We need the block that stands between the two frame plates of a quadcopter and holds the fixed end of one arm. Datum: the arm's axis at the block's middle, x outward along the arm, z up.

- Plates: inner faces at z = ±35. Each has a 3.2 mm hole at x 0, y 7, and 2.03 mm dowel holes at x ±4, y 7.
- Arm root: a tube 21.96 mm outside, free to be held from x -6.5 to 6.5. Leads leave its open inner end. Its 3.1 mm cross holes come to lie along y at x 0.
- Battery: slides past on the inner, +y side. Its flank is an upright plane at 45° to the arm, 16.6 mm from the datum. Stay 1 mm off it.

The rotor lifts with up to 31 N, 270 mm out from the datum. The arm's heading must not shift. On every second arm the layout is mirrored in y. 2,000 a year.

The rotor puts 31 N x 270 mm = 8.4 N m into the block, which the plates hold as 120 N each, 70 mm apart. Where the column leaves the ring, 20 mm from the plate, its 6 x 13 mm section sees 14 MPa. 6061 is ample, and it mills easily.

The outline is constant over the 13 mm thickness, so it is milled from one side and then drilled. A ring with a 22 mm bore, at least 2.7 mm thick, takes the root in a bond. Flats at y ±15 carry an M3 thread each, for screws that reach into the root's cross holes and clock it. The +y flat's corner clears the battery by 1.4 mm.

Each end has an M3 thread, 8 mm deep, between two pressed 2 mm dowels: the screw clamps, and the dowels hold the heading. Top and bottom are alike, so the same piece, turned over, serves the mirrored arms.

The model, in build123d:

```python
"""Root post. Stands between the plates beside the battery, and holds one arm's root."""

import math
from build123d import *

BAY_H = 70
POST_T = 13
POST_SIDE = 7
POST_W = 6
POST_RING = 27
POST_PAD = 15
POST_DOWEL_PITCH, DOWEL, DOWEL_SUNK = 8, (2, 6), 4  # two dowels in each end of a post set its arm's heading
SPIGOT_D = 22
PIN_PRESS = 0.02


def tan(angle):
    return math.tan(math.radians(angle))


def peg(at, d, zs, taper=0):
    """An upright cylinder of diameter d at zs[0], which widens by its taper toward zs[1]."""
    plane, h = Plane((*at, zs[0]), z_dir=(0, 0, zs[1] - zs[0])), abs(zs[1] - zs[0])
    return Solid.make_cone(d / 2, d / 2 + h * tan(taper), h, plane) if taper else Solid.make_cylinder(d / 2, h, plane)


POST_HALF = [(-POST_PAD, 4), (-8, POST_RING / 2 - 1.2), (POST_SIDE - POST_W / 2, POST_RING / 2 + 1.5), (POST_SIDE - POST_W / 2, BAY_H / 2),
             (POST_SIDE + POST_W / 2, BAY_H / 2), (POST_SIDE + POST_W / 2, 10.5), (POST_PAD, 4)]
POST_TAP, POST_EYE_D, POST_EYE_Z = 8, 6, 20.5


def post_outline():
    with BuildSketch(Plane.YZ) as post:
        Polygon(*POST_HALF, *[(y, -z) for y, z in POST_HALF[::-1]], align=None)
        fillet([v for v in post.vertices() if 6 < abs(v.Y) < 20], 5)
    return post.sketch


with BuildPart() as post:
    extrude(post_outline(), POST_T / 2, both=True)
    with Locations(Rot(0, 90, 0)):
        Cylinder(SPIGOT_D / 2, POST_T, mode=Mode.SUBTRACT)
    with Locations(Rot(90, 0, 0)):
        Cylinder(1.5, 2 * POST_PAD, mode=Mode.SUBTRACT)
        with GridLocations(0, 2 * POST_EYE_Z, 1, 2):
            Cylinder(POST_EYE_D / 2, 2 * POST_PAD, mode=Mode.SUBTRACT)
    for end in (1, -1):
        add([peg((0, POST_SIDE), d, (end * BAY_H / 2, end * (BAY_H / 2 - depth))) for d, depth in ((3, POST_TAP), (2.5, POST_TAP + 2))], mode=Mode.SUBTRACT)
        add([peg((x * POST_DOWEL_PITCH / 2, POST_SIDE), DOWEL[0] - PIN_PRESS, (end * BAY_H / 2, end * (BAY_H / 2 - DOWEL_SUNK - 1))) for x in (-1, 1)], mode=Mode.SUBTRACT)

result = post.part
```
